Carries a touch probe and ties its guide tube to the pneumatic cylinder that lowers it. Datum: the guide tube's axis and the probe's mounting face; up is positive.

- Probe below: 60 mm, three M4 threads at radius 14, at 60, 180 and 300 degrees. Its cable goes up through the tube.
- Guide tube above: 16 mm, with an M12x1.5 end 18 mm long.
- Cylinder rod at (-16, -50.5): 16 mm, shoulder at +11.5 mm, then M12x1.25 for 24 mm, held by two thin nuts below. A spanner must reach the flats just above the shoulder.
- Load: 250 N from the rod when the tube meets its stop; 100 mm stroke.
- Room, with the probe up: a plate at +29.5 mm, below which the cylinder's 35 mm collar reaches down to +21.5 mm round the rod, and four screw heads to +24.5 mm round the tube; a round case of 80 mm radius centred at (-114, -17).
- 400 yearly.

The rod pushes 53 mm away from the tube, so the yoke takes 250 × 53 = 13 N m in bending. Aluminium plate of 20 mm carries that easily, and its thickness really comes from the tube, whose 18 mm end should screw in fully. Every face lies parallel, so the outline is cut by laser and the rest is drilling, counterboring and tapping.

A 40 mm round end surrounds the tube's thread and the three probe screws, whose heads sink 8.5 mm. A 26 mm wide arm leads to the rod, blended in with 10 mm radii, and clears the round case.

At the rod the plate is cut down from above to 11.5 mm over a 34 mm circle. The rod's shoulder seats there, and a spanner can swing on its flats. At the edge of that seat the bending stress is only about 7 MPa.

The model, in CadQuery:

```python
"""Yoke."""

from math import atan2, cos, degrees, hypot, radians, sin
import cadquery as cq


def polar(r, *angles):
    return [(r * cos(radians(a)), r * sin(radians(a))) for a in angles]


M12_FINE = 12
M12_GLAND = 12
CLEAR = {3: 3.4, 4: 4.5, 5: 5.5, 6: 6.6, 8: 9}
COUNTERBORE = {3: 6, 4: 8, 5: 10, 6: 11, 8: 15}
LIFT_AT = (98, -169.5)
GUIDE_AT = (114, -119)
YOKE = 20
YOKE_SINK = 8.5
EYE_SEAT = 34
PROBE_SCREWS = polar(14, 60, 180, 300)
YOKE_EYE = (LIFT_AT[0] - GUIDE_AT[0], LIFT_AT[1] - GUIDE_AT[1])


def yoke_blank():
    x, y = YOKE_EYE
    arm = (
        cq.Workplane("XY")
        .center(x / 2, y / 2)
        .slot2D(hypot(x, y) + 26, 26, degrees(atan2(y, x)))
        .extrude(YOKE)
    )
    return (
        cq.Workplane("XY")
        .circle(20)
        .extrude(YOKE)
        .union(arm)
        .edges("|Z")
        .filter(lambda e: e.Center().y < -1 and hypot(e.Center().x, e.Center().y) < 21)
        .fillet(10)
    )


yoke = (
    yoke_blank()
    .faces(">Z")
    .workplane(origin=(0, 0, YOKE))
    .hole(M12_GLAND)
    .pushPoints([YOKE_EYE])
    .cboreHole(M12_FINE + 1, EYE_SEAT, YOKE_SINK)  # a spanner reaches the rod's flats
    .pushPoints(PROBE_SCREWS)
    .cboreHole(CLEAR[4], COUNTERBORE[4], YOKE_SINK)
)

result = yoke
```
